Lifting a full wafer cassette puts up to 300 N into the cross-member between its side walls, which are 370.4 mm apart with top lips 12 mm high. From its middle, with heights from the lips' underside, M5 screws enter each end 6 mm high, 30 mm either side, and reach 9.5 mm in. Two U-shaped handles of 7.94 mm rod, legs 89 mm apart and 96 mm from hinge to grip, turn on 3 x 20 mm dowels 60 mm left and right of the middle; they fold outward and must then lie below the lips' top, because another cassette stands there. Held together in one hand, each handle pulls 183 N along its legs, leaning 35 degrees. A plastic lid lies 5 mm below the lips, and 300 are made a year for cleanroom use.

The handles have to disappear into 12 mm of height, so the bridge is a shallow tray, milled from 6063-T6 and anodised.

Its floor is 3 mm thick and 108 mm wide, with 5 mm rims. Each leg turns in a 9 mm gap between a rim and a 20 mm wide keeper bar. The dowel is held on both sides: 4 mm in the rim and 7 mm in the bar. Hinge holes 7.4 mm up let the rod's end turn clear of the floor, and a folded handle stays below the top.

The keeper bars stop 137.5 mm from the middle, and the end pads start at 167.7. The folded grip, at 156, drops between them with room for fingers. The pads are 17.5 mm long for 11 mm of M5 thread and the drill's run-out.

Beside the pads only floor and rims remain. Clamped ends put at most 300 × 370.4/8 = 13,900 N·mm there, about 38 MPa.

The model, in CadQuery:

```python
"""Bridge."""

import cadquery as cq

WIDTH, HEIGHT = 394.4, 188.5
WALL_T = 12
LIP_Z = 176.5
SPAN = WIDTH - 2 * WALL_T
TAP_DRILL = {3: 2.5, 4: 3.3, 5: 4.2}
TAP_RUNOUT, REAM_RUNOUT, REAM_STOCK, PRESS = 2.5, 1, 0.2, 0.03
BRIDGE_Y, BRIDGE_W, BRIDGE_H, FLOOR_T, RIM_T = -19, 108, HEIGHT - LIP_Z, 3, 5
KEEPER_L, KEEPER_W, KEEPER_PITCH, PAD_L = 275, 20, 60, 17.5
BRIDGE_THREAD = 11
BRIDGE_SCREW_YS = [BRIDGE_Y + s * KEEPER_PITCH / 2 for s in (-1, 1)]
HINGE_X, HINGE_H = 60, 7.4
PIN_D = 3
PIN_L = 20
PIN_SUNK = 1


def facing(point, x_dir, normal):
    """The workplane of the holes or screws on a face."""
    return cq.Workplane(cq.Plane(origin=point, xDir=x_dir, normal=normal))


def tapped_hole(body, face, points, size, depth):
    return (
        body.copyWorkplane(face)
        .pushPoints(points)
        .hole(size, depth)
        .pushPoints(points)
        .hole(TAP_DRILL[size], depth + TAP_RUNOUT)
    )


def dowel_hole(body, face, points, size, depth):
    return (
        body.copyWorkplane(face)
        .pushPoints(points)
        .hole(size - PRESS, depth)
        .pushPoints(points)
        .hole(size - REAM_STOCK, depth + REAM_RUNOUT)
    )


bridge = (
    cq.Workplane("XY")
    .rect(SPAN, BRIDGE_W)
    .extrude(FLOOR_T)
    # rims
    .rarray(1, BRIDGE_W - RIM_T, 1, 2)
    .rect(SPAN, RIM_T)
    .extrude(BRIDGE_H)
    # keeper bars
    .rarray(1, KEEPER_PITCH, 1, 2)
    .rect(KEEPER_L, KEEPER_W)
    .extrude(BRIDGE_H)
    # screw pads
    .rarray(SPAN - PAD_L, KEEPER_PITCH, 2, 2)
    .rect(PAD_L, KEEPER_W)
    .extrude(BRIDGE_H)
)

for s in (-1, 1):
    end = facing((s * SPAN / 2, 0, BRIDGE_H / 2), (0, 1, 0), (s, 0, 0))
    bridge = tapped_hole(bridge, end, [(y - BRIDGE_Y, 0) for y in BRIDGE_SCREW_YS], 5, BRIDGE_THREAD)
    side = facing((0, s * BRIDGE_W / 2, HINGE_H), (1, 0, 0), (0, s, 0))
    bridge = dowel_hole(bridge, side, [(x, 0) for x in (-HINGE_X, HINGE_X)], PIN_D, PIN_SUNK + PIN_L)

result = bridge
```
